A padded plywood board has to be held down on a frame of steel box tubes, 40 high. Design the small piece that gives each M6 screw something to pull on. Datum: the top edge of the tube's inner face. The screw's axis is vertical, 13 mm from that face. The board is 12 thick and its underside is level with the tube's top. The screw is M6 × 16, comes from below and enters a T-nut whose thread starts 3 mm above the board's underside. It mustn't come out through the board.

When somebody sits on the pad, a quarter of 1,000 N may bear on one of these. There are four to a couch, so 200 a year.

A plain square of S235, 26 × 26 × 5, laser-cut and welded by one edge to the tube, with its top level with the tube's. The 6.6 hole is in the middle, which puts the screw at the 13 mm asked for.

The thickness follows from the screw. With 5 mm under the board, 11 of its 16 mm go into the wood: 8 mm of thread in the nut, and the tip 1 mm below the board's upper face.

250 N at 13 mm from the weld is 3.25 N m, and the 26 × 5 section sees 30 MPa.

The two corners away from the tube have a radius of 6, and the piece is tumbled, because hands reach under the pad. The other two stay square, so the weld has the full edge.

The part in CadQuery (millimetres):

```python
"""Pad tab. Its origin is on the screw's axis, with z = 0 on the underside; the tube's inner face is at y = 13 and its top at z = 5."""

import cadquery as cq

PAD_BRACKET_T = 5
PAD_TAB = 26
CLEAR = {3: 3.4, 4: 4.5, 5: 5.5, 6: 6.6, 8: 9, 10: 11}


def make_pad_tab():
    return (
        cq.Workplane("XY")
        .box(PAD_TAB, PAD_TAB, PAD_BRACKET_T, centered=(True, True, False))
        .edges("|Z and <Y")
        .fillet(6)
        .cut(cq.Workplane("XY").circle(CLEAR[6] / 2).extrude(PAD_BRACKET_T))
    )


result = make_pad_tab()
```
